Bolted to its stand, this part holds a robot arm's swivel reducer still and houses the plugs behind it. From the middle of the stand's top, M20 threads lie at (±195, ±155) and (±155, ±195), and 16 mm dowels at (200, 200) and (-200, -200). The reducer's fixed 240 mm face is 175 mm up, with twelve M16 threads on a 190 mm circle and an 8 mm grease outlet 66 mm out at 120°; its 290 mm case turns. A cable tube's 90 mm flange and its guide need 18 mm under that face. The 35 mm harness runs back to an upright 236 x 180 mm connector plate, 382 mm behind the axis and centred 108 mm up. A 160 x 190 mm lid lies above, 204 mm up. A 36 mm stop pin, 192 mm out at 190°, takes 59 kN sideways. Overturning reaches 10.5 kN m and swivel torque 4.7. Glued foam shuts the harness's way in against splashes from below. The harness's clip and an earth wire each need an M6 thread, and a mastering gauge's 5 mm pin enters the right side at (24, -171.5), 202 mm up. Splashed; 400 a year.

One grey iron casting joins foot, reducer seat and connector box. Sand casting suits the hollow shape at 400 a year, and one core forms the whole inside.

The reducer sits in a 240 mm bored seat on a 25 mm web. Its screws come from below, so the underside is open. Each of the twelve carries 4,700 / 0.095 / 12 = 4.1 kN by friction. The wall below flares toward a 468 mm square foot and is about 15 mm thick.

The foot rests on four milled corner pads, 3 mm proud, so it cannot rock on its middle. Overturning pulls the farthest bolt with 10,500 x 247 / 248,000 = 10.5 kN.

The stop pin is sunk 70 mm in a thick boss inside the box, with a set screw from the side. A cross-drilled way leads old grease to a plug on the outside. That plug's face is milled 173 mm from the swivel axis and reaches 12 mm above the hole's middle, where its 19 mm head needs 9.5. At 175 mm the face would run out of the sloping wall 6.6 mm up, and the seal could leak at the top. Plate and lid get milled faces for gaskets, and a 100 x 70 mm passage lets the harness through.

The part in CadQuery (millimetres):

```python
"""Base."""

import math
import cadquery as cq

STOCK = 3  # left on cast faces that are machined
LEAD = 0.5  # lead-in chamfer
RUNOUT = 3  # pitches of drilled hole under a blind thread
PITCHES = {6: 1, 13.16: 1.337}  # coarse; then G1/4
CLEARANCE = {16: 17.5, 20: 22}
HUB_PLUG = 13.16
GAUGE_PIN = 5  # of the mastering gauge
WAYS = {"+X": (1, 0, 0), "-X": (-1, 0, 0), "+Y": (0, 1, 0), "-Y": (0, -1, 0), "+Z": (0, 0, 1), "-Z": (0, 0, -1)}


def facing(way, x=0, y=0, z=0, across=None):
    """The plane through (x, y, z) that looks along way."""
    return cq.Plane((x, y, z), across or ((0, 1, 0) if "X" in way else (1, 0, 0)), WAYS[way])


def polar(radius, angle):
    return radius * math.cos(math.radians(angle)), radius * math.sin(math.radians(angle))


def ring(count, circle):
    """Spots on a bolt circle; they straddle the x axis."""
    return [polar(circle / 2, 180 / count + 360 * k / count) for k in range(count)]


def corners(x, y):
    return [(x, y), (-x, y), (-x, -y), (x, -y)]


CENTRE = [(0, 0)]


def outline(size):
    """A circle, a slot or a rounded rectangle. size: a diameter, or (length, width, corner radius)."""
    if not isinstance(size, tuple):
        return cq.Sketch().circle(size / 2)
    length, width, radius = size
    if width == 2 * radius:
        return cq.Sketch().slot(length - width, width)
    return cq.Sketch().rect(length, width).vertices().fillet(radius)


def polygon(points):
    """A closed outline; a third number rounds that corner."""
    sketch = cq.Sketch().face(cq.Wire.makePolygon([cq.Vector(p[0], p[1], 0) for p in points], close=True))
    for x, y, radius in (p for p in points if len(p) == 3):
        sketch = sketch.vertices(cq.selectors.NearestToPointSelector((x, y, 0))).fillet(radius).reset()
    return sketch


def spin(points):
    """Revolves an outline of (radius, height) round the z axis."""
    return cq.Workplane("XZ").placeSketch(polygon(points)).revolve(360, (0, 0, 0), (0, 1, 0))


def taper(plane, *levels):
    """A drafted block through (height, size) levels."""
    sections = [outline(size).moved(cq.Location(cq.Vector(0, 0, height))) for height, size in levels]
    return cq.Workplane(plane).placeSketch(*sections).loft(ruled=True)


def block(plane, size, height):
    """A straight block that stands on the plane."""
    return cq.Workplane(plane).placeSketch(outline(size)).extrude(height)


def bore(x, y, z, d, depth):
    """A fitted bore with its lead-in chamfer, down from (x, y, z)."""
    r = d / 2
    return spin([(0, -depth), (r, -depth), (r, -LEAD), (r + LEAD, 0), (0, 0)]).translate((x, y, z))


def drilled(plane, spots, d, depth):
    """Like holes that enter from the plane."""
    return cq.Workplane(plane).pushPoints(spots).circle(d / 2).extrude(-depth)


def tapped(plane, spots, thread, depth, passage=0):
    """Blind threads. passage: how deep the tap drill goes on to open into a room."""
    drill = round(thread - PITCHES[thread], 1)
    deep = max(depth + RUNOUT * PITCHES[thread], passage)
    return drilled(plane, spots, thread, depth).union(drilled(plane, spots, drill, deep))


DRAIN_R = 66
DRAIN_ANGLE = 120
DRAIN_D = 8
DRAIN_SPOT = polar(DRAIN_R, DRAIN_ANGLE)
CARRIER_D, CARRIER_SPOTS = 240, ring(12, 190)  # of the swivel reducer
BUSH_D = 36
STOP_SCREW = 8
SWIVEL_PIN_SUNK = 70
PIN_POCKET = (72, 38, 19)
PIN_GROOVE = (33, -50, -40)
PAWL_ANGLE = 10
BASE_STOP_R = 192
FOOT, FOOT_TOP, PAD = 468, 30, 3
BASE_TOP = 212
SWIVEL_SEAT = 175  # the swivel reducer's output face
BOX_BACK, BOX_WIDTH, BOX_TOP, BOX_FLOOR = -382, 252, 204, 18
PANEL_Z, LID_X, LID_SIZE = 108, -296, (160, 190, 10)
PAD_SPOTS = corners(175, 175)
FOOT_SPOTS = corners(195, 155) + corners(155, 195)  # eight M20
FOOT_DOWEL, FOOT_DOWEL_SPOTS = (16, 40), [(200, 200), (-200, -200)]  # they locate the base on its pedestal
TUBE_D = 70
TUBE_FLANGE = 90
TUBE_RIM = 15
GUIDE_RIM, GUIDE_HOLE = 3, TUBE_D + 6  # the flange of the guide at each of its ends, and the cored hole round the guide's neck
BOX_FRONT, PASSAGE = -192, (100, 70, 10)  # the connector box's inner wall, and the harness's way through it
BASE_BACK = facing("-X", BOX_BACK, 0, PANEL_Z)
BASE_LID = facing("+Z", LID_X, 0, BOX_TOP)
PANEL_SPOTS, LID_SPOTS = corners(108, 80) + [(0, 80), (0, -80)], corners(71, 85)
BASE_CLIP = facing("+Z", -248, -9, BOX_FLOOR, across=(1, -5, 0))
CLIP_LEG = 10
ENTRY_CLIP = 25
BOX_ROOF, PIN_SEAT, PIN_BOSS = BOX_TOP - 4, 177, (96, 76, 38)  # the mouth of the stop pin's bore, and the boss round it inside the box
STOP_SPOT = polar(BASE_STOP_R, 180 + PAWL_ANGLE)
BASE_STOP = facing("+Z", *STOP_SPOT, PIN_SEAT, across=(*polar(1, 270 + PAWL_ANGLE), 0))  # x along the blow, y toward the swivel axis
BASE_SET_SCREW = cq.Plane((*polar(BASE_STOP_R + PIN_BOSS[2], 180 + PAWL_ANGLE), PIN_SEAT + sum(PIN_GROOVE[1:]) / 2),
                          (*polar(1, 270 + PAWL_ANGLE), 0), (*polar(1, 180 + PAWL_ANGLE), 0))
BASE_OUTLET = cq.Plane((*polar(173, DRAIN_ANGLE), SWIVEL_SEAT - 13), (0, 0, 1), (*polar(1, DRAIN_ANGLE), 0))  # so deep that the sloping wall leaves a land all round the plug's head

# the skin of the casting
skin = (
    taper(facing("+Z"), (PAD, (FOOT, FOOT, 30)), (FOOT_TOP - 2, (FOOT - 2, FOOT - 2, 29)), (FOOT_TOP + 2, (FOOT - 10, FOOT - 10, 25)))
    .union(spin([(0, 10), (218, 10), (218, FOOT_TOP + 1), (198, FOOT_TOP + 3, 12), (180, 150, 60), (174, 172, 60), (172, BASE_TOP, 6), (0, BASE_TOP)]))
    .union(taper(facing("+Z", x=BOX_BACK + 134), (PAD, (280, BOX_WIDTH, 12)), (BOX_TOP - 10, (272, BOX_WIDTH - 8, 12)), (BOX_ROOF, (268, BOX_WIDTH - 18, 12))))
    .union(taper(facing("+Z", x=LID_X), (BOX_TOP - 8, (164, 198, 14)), (BOX_TOP + STOCK, (162, 194, 12))))
)
for x, y in PAD_SPOTS:
    skin = skin.union(taper(facing("-Z", x, y), (-PAD - 1, (108, 108, 26)), (STOCK, (106, 106, 25))))

# The room under the reducer and the connector box, which drains between the foot pads; prints below, above and behind.
seat = SWIVEL_SEAT + STOCK
core = (
    spin([(0, -30), (148, -30), (150, PAD), (149, 22), (181, 42, 10), (165, seat - 31, 14), (GUIDE_HOLE / 2, seat - 31), (GUIDE_HOLE / 2, seat),
          (115, seat), (117, seat + 5), (150, seat + 5), (151, BASE_TOP - 1), (149, BASE_TOP + 30), (0, BASE_TOP + 30)])
    .union(block(facing("-X", -120, 0, BOX_FLOOR + PASSAGE[1] / 2), PASSAGE, 90))
    .union(block(facing("-X", BOX_FRONT, 0, (BOX_FLOOR + 186) / 2), (BOX_WIDTH - 32, 186 - BOX_FLOOR, 10), 172))
    .cut(taper(BASE_STOP, (-SWIVEL_PIN_SUNK - 12, (76, 56, 28)), (-SWIVEL_PIN_SUNK, PIN_BOSS), (BOX_ROOF - PIN_SEAT, PIN_BOSS)))
    .union(block(facing("-X", -350, 0, PANEL_Z), (184, 130, 10), 45))
    .union(taper(facing("+Z", x=BOX_BACK - 26), (PAD, (46, 204, 4)), (PANEL_Z + 72, (42, 196, 4))))
    .union(taper(facing("+Z", x=LID_X), (180, (135, 146, 12)), (BOX_TOP + 30, (132, 143, 12))))
)

base = skin.cut(core)

# milled faces
for x, y in PAD_SPOTS:
    base = base.cut(block(facing("-Z", x, y), (136, 136, 12), STOCK))  # foot pad
base = (
    base
    .cut(block(facing("-Z", FOOT / 2 + 18.5, 0, PAD + 16), (40, 76, 12), 16))  # stub of the gate
    .cut(block(facing("-Z", z=SWIVEL_SEAT - 25), 224, STOCK))  # seat of the carrier screws
    .cut(block(facing("+Z", z=SWIVEL_SEAT + 5), 296, STOCK))  # rim of the swivel seat
    .cut(drilled(facing("+Z", z=FOOT_TOP + STOCK), FOOT_SPOTS, 40, STOCK))  # spot faces
    .cut(block(BASE_BACK, (BOX_WIDTH + 24, 240, 12), 7))  # face of the connector plate
    .cut(block(BASE_LID, (LID_SIZE[0] + 4, 226, 12), BASE_TOP + STOCK - BOX_TOP))  # face of the lid
    .cut(block(BASE_STOP, PIN_POCKET, BOX_ROOF + STOCK - PIN_SEAT))  # pocket of the stop pin
    .cut(block(BASE_OUTLET, (24, 100, 3), 8))  # face of the outlet plug
)

# fitted bores
base = (
    base
    .cut(bore(0, 0, SWIVEL_SEAT + 5, CARRIER_D, 5))  # swivel seat
    .cut(bore(0, 0, SWIVEL_SEAT, TUBE_FLANGE, TUBE_RIM + GUIDE_RIM))  # seat of the cable tube
    .cut(bore(*STOP_SPOT, PIN_SEAT, BUSH_D, SWIVEL_PIN_SUNK))  # bore of the stop pin
)

# holes
base = (
    base
    .cut(drilled(BASE_SET_SCREW, CENTRE, STOP_SCREW, PIN_BOSS[2] - PIN_GROOVE[0] / 2))  # set screw
    .cut(drilled(facing("+Z", z=SWIVEL_SEAT), CARRIER_SPOTS, CLEARANCE[16], 25))  # carrier screws
    .cut(drilled(facing("+Z", z=FOOT_TOP), FOOT_SPOTS, CLEARANCE[20], FOOT_TOP))  # foot bolts
    .cut(tapped(BASE_BACK, PANEL_SPOTS, 6, 12))  # connector plate
    .cut(tapped(BASE_LID, LID_SPOTS, 6, 12))  # lid
    .cut(drilled(BASE_CLIP, [(ENTRY_CLIP / 2 + CLIP_LEG, 0)], 6, BOX_FLOOR - PAD))  # clip
    .cut(drilled(facing("+Z", -335, -45, BOX_FLOOR), CENTRE, 6, BOX_FLOOR - PAD))  # earth screw
    .cut(tapped(BASE_OUTLET, CENTRE, HUB_PLUG, 15, passage=117))  # grease outlet
    .cut(drilled(facing("+Z", z=SWIVEL_SEAT), [DRAIN_SPOT], DRAIN_D, 13))  # grease way
    .cut(drilled(facing("+Z", z=FOOT_TOP + 2), FOOT_DOWEL_SPOTS, FOOT_DOWEL[0], FOOT_TOP + 2))  # dowels
    .cut(drilled(facing("-Y", 24, -171.5, 202), CENTRE, GAUGE_PIN, 12))  # mastering gauge
)

result = base
```
